Needed: the piece that sits between a strain wave gear's thin cup and a turning tool flange. It must hold the flange bearing's inner ring in place and give the cup a firm seat. Yearly need 1,000, one per arm.

Zero is the upper face of the bearing's inner ring, which has a 30 mm bore and is about 40 mm across. The flange's shoulder inside it ends 0.1 mm lower; from there a Ø16 spigot rises through your part into the cup. The cup's boss, Ø32, must rest at exactly +3 mm. Round the boss, the cup's bottom starts at +3.3 mm and flexes, so nothing may touch it. The surrounding fixed casing is Ø48.

Eight M3 screws on Ø24, every 45°, pull cup and part onto the flange. Four Ø3 dowels on the same circle, the first at 22.5°, carry 56 N m from cup to flange and pass through your part. Grease all round.

Two steps do the work. The lower one is Ø38 and 2 mm thick and laps 4 mm over the bearing's inner ring. As the flange's shoulder is 0.1 mm lower, the screws press the ring before anything else. The upper step is Ø32, like the cup's boss, and 1 mm high. It keeps the wide part 1.3 mm away from the flexing bottom.

The dowels decide the material. Each carries 56 / 0.012 / 4 = 1,170 N, and they must fit without play on reversing. C45 holds reamed 3 mm holes well, and nickel plating guards the faces.

The ring is turned and bored Ø16 to sit on the spigot, then drilled 3.4 mm for the screws. The four dowel holes are drilled and reamed last, in one pass with the flange's, through those of the cup. Cup, ring and flange then stay together as a set.

The part in FreeCAD (millimetres):

```python
"""Hub ring. z counts from the wrist's centre: the upper face of the bearing's inner ring, the brief's zero, is at z = -77."""

import math
import FreeCAD as App
import Part
from FreeCAD import Vector

Z = Vector(0, 0, 1)
ORIGIN = Vector(0, 0, 0)
LEAD_IN = 0.5
CLEARANCE = {3: 3.4, 4: 4.5, 5: 5.5, 6: 6.6, 8: 9, 10: 11, 12: 13.5, 16: 18}


def ring(centre, circle, count, start=0):
    """Points evenly spaced on a bolt circle."""
    angles = [math.radians(start + 360 * k / count) for k in range(count)]
    return [centre + Vector(circle / 2 * math.cos(a), circle / 2 * math.sin(a), 0) for a in angles]


CUP_DEPTH = 21.3
CUP_CIRCLE = 24
CUP_SCREWS = 8
CUP_PIN = (3, 12)
FLANGE_BEARING = (30, 55, 10)
FLANGE_SEAL = (38, 50, 7)
SPLINE_Z = -52.7
FLANGE_BEARING_Z = -87
CUP_Z = SPLINE_Z - CUP_DEPTH
BEARING_TOP_Z = FLANGE_BEARING_Z + FLANGE_BEARING[2]
CUP_PINS = ring(Vector(0, 0, BEARING_TOP_Z), CUP_CIRCLE, 4, 22.5)  # four dowels carry the twist torque
HUB_RING_HOLES = [(CLEARANCE[3], ring(Vector(0, 0, BEARING_TOP_Z), CUP_CIRCLE, CUP_SCREWS)), (CUP_PIN[0], CUP_PINS)]


def turn(line):
    """Revolves a turned piece, given as a polygon of (radius, z)."""
    points = [Vector(r, 0, z) for r, z in line]
    return Part.Face(Part.makePolygon(points + points[:1])).revolve(ORIGIN, Z, 360)


def drill(piece, patterns):
    """Cuts patterns of through holes."""
    depth = CUP_Z - BEARING_TOP_Z
    tools = [Part.makeCylinder(d / 2, depth + 2, p - Z) for d, points in patterns for p in points]
    return piece.cut(tools)


seal_r, spigot_r, bore_r = FLANGE_SEAL[0] / 2, 32 / 2, 16 / 2
step_z = CUP_Z - 1

# a lead-in on every open corner
hub = turn([
    (seal_r - LEAD_IN, BEARING_TOP_Z),
    (seal_r, BEARING_TOP_Z + LEAD_IN),
    (seal_r, step_z - LEAD_IN),
    (seal_r - LEAD_IN, step_z),
    (spigot_r, step_z),
    (spigot_r, CUP_Z - LEAD_IN),
    (spigot_r - LEAD_IN, CUP_Z),
    (bore_r + LEAD_IN, CUP_Z),
    (bore_r, CUP_Z - LEAD_IN),
    (bore_r, BEARING_TOP_Z + LEAD_IN),
    (bore_r + LEAD_IN, BEARING_TOP_Z),
])
hub = drill(hub, HUB_RING_HOLES)

result = hub
Part.show(result)
```
